Needed: the fixed frame of a flooded outer-rotor thruster motor, 4,000 a year. It holds stator, shaft bushes and cable splice, and ties them to the duct. Datum: shaft axis, z = 0 at the duct's mouth, nose positive, angles from the mounting pad.

- Duct: recesses at 60, 180, 300°, 9.2 wide, 12 deep from z = 0, outer radius 45.4; radial 3 mm screws at z = −7.
- Stator: bore 11, keyway 1.6 × 0.7, from z = 1.5 to −19.5.
- Bushes: 7 mm outside, 4 mm long under 11 mm flanges, seated at z = 28.5 and −22.5.
- Rotor: 36 mm outside, front at z = 2.8. Propeller hub: 40 mm, front at z = 0.7.
- Splice board: 33 mm, bore 12.8, cut away round the bosses of the lid's screws and peg. Cable: 7 mm, at 116°, z = 21, with a TPU grommet moulded on it, 10.6 wide, to be squeezed by 0.2 a side in a notch open to the front.
- Lid: 40 mm disc at z = 27, bore 12, two M3 screws at radius 15.5, 26 and 206°; locating hole 2.7 at radius 16.5, 311°.

Loads: 74 N forward, 61 N back, 0.9 N m. Sea water outside; 115 °C at the stator.

At 115 °C PC-ABS would soften, so the base is moulded in PBT with 30% glass. One moulding keeps both bush seats in line with the stator. They are reamed to 6.93 mm for a 0.07 mm press.

The stator sits on a lightly tapered tube with a key and three centring ribs, against a 13.2 mm shoulder. A cup in front of a 2.5 mm web takes splice and potting. Holes through the web pass the leads and let resin run to the stator. Two bosses hold inserts for the lid's screws, and an off-centre peg lets the lid on one way only.

Each arm takes 25 N of thrust and 7 N from the torque. Over 24 mm, at its thinnest oval of 18.9 × 4.1 mm, these give about 4 and 5 MPa. The arms thicken to 6.4 mm outward to surround the screws' 2.4 mm pilot holes.

A skirt overlaps the rotor by 1.3 mm with 0.5 mm of radial clearance, to keep out weed and line.

The part in CadQuery (millimetres):

```python
"""Base."""

import math
import cadquery as cq

DRAFT, ROUND_DRAFT = 0.6, 1  # degrees along a mould's pull: in general, and on the pod's round walls
SLOPE, LEAN = math.tan(math.radians(DRAFT)), math.tan(math.radians(ROUND_DRAFT))
WALL, ROOT = 2.2, 0.6  # of mouldings, and the radius of their inside corners
LEAD, EDGE = 0.3, 0.2  # lead-in chamfers, broken edges
SLIP, PLAY = 0.1, 0.2  # small reliefs, and the play on the diameter of moulded pilots
BOND = 0.05  # glue gap on a diameter
DRILL_POINT = 0.3  # of a drill's diameter
M3_CLEAR = 3.4
INSERT_D = 4.6
INSERT_HOLE = 4.2
ARMS, ARM_ANGLE = 3, 60  # from the pad
SCREW_Z = -7
FOOT_R, FOOT_W, FOOT_L, FOOT_T = 45.3, 9, 12, 2.5  # arm ends, in recesses of the duct
FOOT_LEAD = 1
POD_R = 20
BASE_R, BASE_REAR_Z, BASE_SPLIT_Z, BASE_FRONT_Z = 20.1, 1.5, 12, 27
NOSE_SCREW_R = 15.5
PEG_D = 2.4
PEG_R = 16.5
PEG_ANGLE = 285
PEG_L = 5
CABLE_D, CABLE_Z, CABLE_ANGLE = 7, 21, 116  # angle from the pad
POD_ANGLE = CABLE_ANGLE - 90  # of the nose screws
ARM_ROWS = [(19, 2.2, 23, 6.4), (21.2, 0.8, 19.7, 4.1), (37.5, -11.8, 5.9, 6.3), (44, -11.6, -0.2, 6.4)]
ARM_HOLE_D, ARM_HOLE_L = 2.4, 7.5
WEB_Z, WEB_T, BOSS_D, PEG_BOSS_D = 6, 2.5, 8, 4.5
SKIRT_R = 18.5
POUR_D, POUR_ANGLES = 4, (30, 70, 150)  # the resin runs through the web to the stator
TUBE_D, TUBE_SHOULDER_D, TUBE_BORE = 12, 13.2, 5.6
TUBE_FRONT_Z, TUBE_REAR_Z = 28.5, -22.5
KEY_W, KEY_H, JOURNAL_LEAN = 1.6, 0.7, math.tan(math.radians(0.8))  # the stator's seat
SEAT_RIBS, SEAT_RIB_W = 3, 1  # without draft, they centre the stack over its whole length
POSTS, POST_D, POST_R, POST_H = 4, 2.5, 14.5, 1.5  # under the board
SHEETS = 60
SHEET_T = 0.35
STACK_Z, STACK_L = 1.5, SHEETS * SHEET_T
STATOR_BORE = 11
LINK_R = 11
WIRE_HOLE = 2.3
WIRE_ANGLES = (285, 218, 108)
BUSH_D = 7
BUSH_PRESS, BUSH_DRILL, BUSH_SEAT_L = 0.07, 6.7, 5
NOTCH_W = 10.2


def station(z):
    return cq.Workplane("XY", origin=(0, 0, z))


def arm_places():
    return cq.Workplane("XY").polarArray(0, ARM_ANGLE, 360, ARMS)


def ring_places(radius, angles):
    return [(radius * math.cos(math.radians(a)), radius * math.sin(math.radians(a))) for a in angles]


def turned(*points):
    """A body of revolution about z from (radius, z) corners; a third number rounds that corner."""
    outline = [point[:2] for point in points]
    section = cq.Sketch().polygon([*outline, outline[0]])
    for r, z, corner in (point for point in points if len(point) == 3):
        section = section.reset().vertices(cq.NearestToPointSelector((r, z, 0))).fillet(corner)
    return cq.Workplane("XZ").placeSketch(section.reset()).revolve(360, (0, 0, 0), (0, 1, 0))


def foot():
    """An arm's end block on +x, with a lead-in at its rear."""
    sections = []
    for z, chamfered in [(-FOOT_L, FOOT_LEAD), (FOOT_LEAD - FOOT_L, 0), (0, 0)]:
        inner = FOOT_R - FOOT_T - z * SLOPE
        less = chamfered - z * SLOPE
        outer = FOOT_R - less
        sections.append(station(z).center((inner + outer) / 2, 0).rect(outer - inner, FOOT_W - 2 * less).val())
    return cq.Workplane(obj=cq.Solid.makeLoft(sections, True))


def cable_notch(width, flare=0):
    """A U round the cable, open to the base's front face."""
    return (
        cq.Workplane("XZ", origin=(0, POST_R, 0))
        .moveTo(-width / 2, CABLE_Z)
        .threePointArc((0, CABLE_Z - width / 2), (width / 2, CABLE_Z))
        .lineTo(width / 2 + flare, BASE_FRONT_Z)
        .lineTo(-width / 2 - flare, BASE_FRONT_Z)
        .close()
        .extrude(-CABLE_D)
    )


def web_holes():
    """For the phase leads and for the resin."""
    leads = station(WEB_Z).pushPoints(ring_places(LINK_R, WIRE_ANGLES)).circle(WIRE_HOLE / 2).extrude(WEB_T)
    pours = station(WEB_Z).pushPoints(ring_places(LINK_R, POUR_ANGLES)).circle(POUR_D / 2).extrude(WEB_T)
    return leads.union(pours)


def journal_r(z):
    """Of the tube, inside the stator."""
    return (STATOR_BORE - BOND) / 2 - (STACK_Z - z) * JOURNAL_LEAN


def stator_keys():
    """Key and centring ribs for the stator, with the cable on +y."""
    journal = journal_r(STACK_Z)
    width, height, draft = KEY_W - SLIP, 2 * KEY_H - SLIP, 2 * STACK_L * SLOPE
    key = (
        cq.Workplane("XY", origin=(0, journal, STACK_Z))
        .rect(width, height)
        .workplane(offset=-STACK_L)
        .rect(width - draft, height - draft)
        .loft(ruled=True)
    )
    ribs = (
        station(STACK_Z)
        .polarArray(journal - LEAD, 30, 360, SEAT_RIBS)
        .rect(2 * LEAD - BOND, SEAT_RIB_W)
        .extrude(-STACK_L)
    )
    return key.union(ribs)


def pod_furniture():
    """Bosses, peg and posts inside the base, and its holes for leads and inserts, with the cable on +y."""
    floor = WEB_Z + WEB_T
    spread = (BASE_FRONT_Z - floor) * LEAN
    boss = turned((0, floor), (BOSS_D / 2 + spread, floor), (BOSS_D / 2, BASE_FRONT_Z), (0, BASE_FRONT_Z))
    peg_x, peg_y = ring_places(PEG_R, [PEG_ANGLE])[0]
    peg = turned(
        (0, floor),
        (PEG_BOSS_D / 2 + spread, floor),
        (PEG_BOSS_D / 2, BASE_FRONT_Z),
        (PEG_D / 2, BASE_FRONT_Z),
        (PEG_D / 2 - PEG_L * SLOPE, BASE_FRONT_Z + PEG_L - LEAD),
        (PEG_D / 2 - LEAD, BASE_FRONT_Z + PEG_L),
        (0, BASE_FRONT_Z + PEG_L),
    ).translate((peg_x, peg_y, 0))
    posts = station(floor).polarArray(POST_R, 45, 360, POSTS).circle(POST_D / 2).extrude(POST_H)
    bosses = peg.union(posts)

    insert_z, end_z = BASE_FRONT_Z - INSERT_HOLE, floor + WALL
    screw_hole = turned(
        (0, BASE_FRONT_Z),
        (INSERT_D / 2, BASE_FRONT_Z),
        (INSERT_D / 2 - INSERT_HOLE * SLOPE, insert_z),
        (M3_CLEAR / 2, insert_z),
        (M3_CLEAR / 2 - (insert_z - end_z) * SLOPE, end_z),
        (0, end_z),
    )
    holes = web_holes().union(cable_notch(NOTCH_W, SLIP))
    for x in (NOSE_SCREW_R, -NOSE_SCREW_R):
        bosses = bosses.union(boss.translate((x, 0, 0)))
        holes = holes.union(screw_hole.translate((x, 0, 0)))
    return bosses, holes


def base_moulding():
    floor, waist = WEB_Z + WEB_T, (TUBE_FRONT_Z + TUBE_REAR_Z) / 2
    bore = TUBE_BORE / 2 + (TUBE_FRONT_Z - waist) * SLOPE
    pilot, tip = (TUBE_D - PLAY) / 2, journal_r(TUBE_REAR_Z + LEAD)
    rim = BASE_R - (BASE_FRONT_Z - BASE_SPLIT_Z) * LEAN
    bosses, holes = pod_furniture()
    # Pod wall, web and bearing tube
    base = turned(
        (BASE_R, BASE_SPLIT_Z),
        (rim, BASE_FRONT_Z),
        (POD_R - WALL, BASE_FRONT_Z),
        (POD_R - WALL - (BASE_FRONT_Z - floor) * LEAN, floor, ROOT),
        (pilot + (TUBE_FRONT_Z - floor) * SLOPE, floor, ROOT),
        (pilot, TUBE_FRONT_Z - LEAD),
        (pilot - LEAD, TUBE_FRONT_Z),
        (bore, TUBE_FRONT_Z),
        (TUBE_BORE / 2, waist),
        (bore, TUBE_REAR_Z),
        (tip - LEAD, TUBE_REAR_Z),
        (tip, TUBE_REAR_Z + LEAD),
        (journal_r(STACK_Z), STACK_Z),
        (TUBE_SHOULDER_D / 2, STACK_Z),
        (TUBE_SHOULDER_D / 2 + EDGE, WEB_Z, ROOT),
        (SKIRT_R - (WEB_Z - BASE_REAR_Z) * LEAN, WEB_Z, ROOT),
        (SKIRT_R, BASE_REAR_Z),
        (BASE_R - (BASE_SPLIT_Z - BASE_REAR_Z) * LEAN, BASE_REAR_Z),
    )
    base = (
        base.union(bosses.rotate((0, 0, 0), (0, 0, 1), POD_ANGLE))
        .union(stator_keys().rotate((0, 0, 0), (0, 0, 1), POD_ANGLE))
        .cut(holes.rotate((0, 0, 0), (0, 0, 1), POD_ANGLE))
    )
    # Arms and their feet
    sections = [
        cq.Workplane(cq.Plane((r, 0, (front + rear) / 2), (0, 0, 1), (1, 0, 0)))
        .ellipse((front - rear) / 2, thick / 2)
        .val()
        for r, rear, front, thick in ARM_ROWS
    ]
    arm = cq.Workplane(obj=cq.Solid.makeLoft(sections, True)).union(foot())
    return base.union(arm_places().eachpoint(lambda place: arm.val().moved(place)))


pilot = (
    turned((0, 0), (ARM_HOLE_D / 2, 0), (ARM_HOLE_D / 2, -ARM_HOLE_L), (0, -ARM_HOLE_L - DRILL_POINT * ARM_HOLE_D))
    .rotate((0, 0, 0), (0, 1, 0), 90)
    .translate((FOOT_R, 0, SCREW_Z))
)
seat, drill = (BUSH_D - BUSH_PRESS) / 2, BUSH_DRILL / 2
reamed = BUSH_SEAT_L - 2 * LEAD
bush_seat = turned(
    (0, 0),
    (seat + LEAD, 0),
    (seat, -LEAD),
    (seat, -reamed),
    (drill, -reamed),
    (drill, -BUSH_SEAT_L),
    (0, -BUSH_SEAT_L - DRILL_POINT * BUSH_DRILL),
)
result = (
    base_moulding()
    .cut(bush_seat.translate((0, 0, TUBE_FRONT_Z)))
    .cut(bush_seat.rotate((0, 0, 0), (1, 0, 0), 180).translate((0, 0, TUBE_REAR_Z)))
    .cut(arm_places().eachpoint(lambda place: pilot.val().moved(place)))
)
```
